- Job: cross pin of a toggle clamp. It joins the piston's rod end to two links and carries a track roller at each end.
- Datum: the middle of the pin.
- Rod end: a 7.5 mm thick eye with a 10 mm reamed hole, central. The pin must stay fixed in it.
- Links: one each side, centred 6.35 mm out, rocking on hardened bushes of 10 mm bore, 5 mm long.
- Rollers: one each side, centred 13.05 mm out, 8 mm wide with a 12 mm bore. Loose needles of 1 mm diameter run directly on the pin.
- The track floors are 17.2 mm out on each side.
- Each link pushes with 8 kN at worst, and the roller beside it pushes back.
- Greased. 300 a year.

Needles run straight on this pin, so its surface is a bearing race. That means 100Cr6, turned with stock left on, hardened through to 60 HRC and ground.

Link and roller forces on each side lie 6.7 mm apart, so the middle sees 8,000 × 6.7 = 53,600 N mm. On a 9.96 mm journal that is about 550 MPa, which through-hardened steel takes easily.

Three ground lengths do the work. The middle 7.5 mm is 10.03 mm in diameter and presses into the rod end's eye. Both journals are 9.96 mm: they run free in bushes and needles, and they also pass through the eye without scraping, so the pin can be pressed in from one side. No clip or shoulder is needed.

The pin is 34 mm long. That reaches to within 0.05 mm of each roller's outer face and stops 0.2 mm short of each track floor. Ends are chamfered 0.5 mm to lead in.

The model, in CadQuery:

```python
"""Roller pin."""

import cadquery as cq

PRESS = 0.03  # interference in ground, reamed or bored seats
RUN = 0.04  # play of running fits
CRANK_T = 7.5
PIN_D = 10
ROLLER_PIN_L = 34


def pin_profile(length):
    """Pressed in at its middle, with a journal at each end."""
    seat, journal = (PIN_D + PRESS) / 2, (PIN_D - RUN) / 2
    half = [(seat, CRANK_T / 2), (journal, CRANK_T / 2), (journal, length / 2 - 0.5), (journal - 0.5, length / 2), (0, length / 2)]
    return [(r, -z) for r, z in reversed(half)] + half


profile = pin_profile(ROLLER_PIN_L)

result = cq.Workplane("XZ").polyline(profile).close().revolve(360, (0, 0, 0), (0, 1, 0))
```
